Shaft for a drone's direct-drive rotor motor, turning at up to 3,300 rpm in rain and spray. 60,000 a year.

Heights run up from the lower face of the lower bearing:
- two ball bearings with 12 mm bore, at 0 to 6 and 21 to 27; their inner rings must slide on by hand;
- a light spring at 27 to 28;
- the motor bell's aluminium hub at 28 to 43, to be pressed on;
- above it the lower blade clamp, 3 mm thick with a 14.1 mm hole, which needs centring. It is screwed to the bell, so the drive torque doesn't pass through the shaft.

The rotor pulls the bell up with 132 N. That pull must reach the lower bearing through a washer and an M5 screw at the foot, and must not depend on the press fit.

The thrust path sets the form: a plain pin with a head. The head, 13.9 mm across and 2.5 mm high, lies on top of the hub, so the bell pushes against metal even if the press fit loosens. The ring of contact is about 39 mm², which gives 132/39 = 3.4 MPa. The same head centres the blade clamp and stays just below its top face.

One diameter, 11.99 mm, serves bearings and hub. It slides through the 12 mm inner rings; the hub is bored 0.03 mm smaller than the shaft. This journal is ground, because the bearings need it round and true. A grinding wheel can't cut a sharp corner under the head; the radius it leaves, a few tenths of a millimetre, would hold the hub off the head by about as much. So the wheel runs out in a relief groove 2 mm wide and 0.2 mm deep right under the head. The groove's corner radius is 0.2 mm and may not be larger, or it would reach out of the groove and hold the hub off again. The hub still grips over 13 mm, and the groove takes nothing from the ring of contact.

At the foot an M5 thread runs 11 mm deep. Thrust loads the screw to only about 9 MPa. Stainless 303 resists the wet and turns well from bar; the piece is 45.5 mm long overall.

The part in CadQuery (millimetres):

```python
"""Motor shaft. Its head centres the blade clamp; the washer on its foot carries the thrust, and a wave spring under the hub preloads both bearings."""

import math
import cadquery as cq

SHAFT_D = 12
SHAFT_HEAD_D = 14
SHAFT_HEAD_H = 2.5
HUB_TOP = 43
SHAFT_THREAD = 11
SHAFT_HOLE = 14
BEARING_SLIP = 0.01
RELIEF_W = 2  # the grinding wheel runs out in this groove under the head
RELIEF_DEPTH = 0.2  # also the largest radius its corner may have


def tan(degrees):
    return math.tan(math.radians(degrees))


JOURNAL_D = SHAFT_D - BEARING_SLIP

r, head, top = JOURNAL_D / 2, SHAFT_HEAD_D / 2 - 0.05, HUB_TOP + SHAFT_HEAD_H
shaft = (
    cq.Workplane("XZ")
    .moveTo(0, 0)
    .lineTo(r - 0.5, 0)
    .lineTo(r, 0.5)
    .lineTo(r, HUB_TOP - RELIEF_W)
    .lineTo(r - RELIEF_DEPTH, HUB_TOP - RELIEF_W + RELIEF_DEPTH)
    .lineTo(r - RELIEF_DEPTH, HUB_TOP - RELIEF_DEPTH)
    .tangentArcPoint((r, HUB_TOP), relative=False)
    .lineTo(head, HUB_TOP)
    .lineTo(head, top - 0.5)
    .lineTo(head - 0.5, top)
    .lineTo(0, top)
    .close()
    .revolve(360, (0, 0), (0, 1))
)
bore = (
    cq.Workplane("XZ")
    .polyline([(0, 0), (2.5, 0), (2.5, SHAFT_THREAD), (2.1, SHAFT_THREAD), (2.1, SHAFT_HOLE), (0, SHAFT_HOLE + 2.1 / tan(59))])
    .close()
    .revolve(360, (0, 0), (0, 1))
)

result = shaft.cut(bore)
```
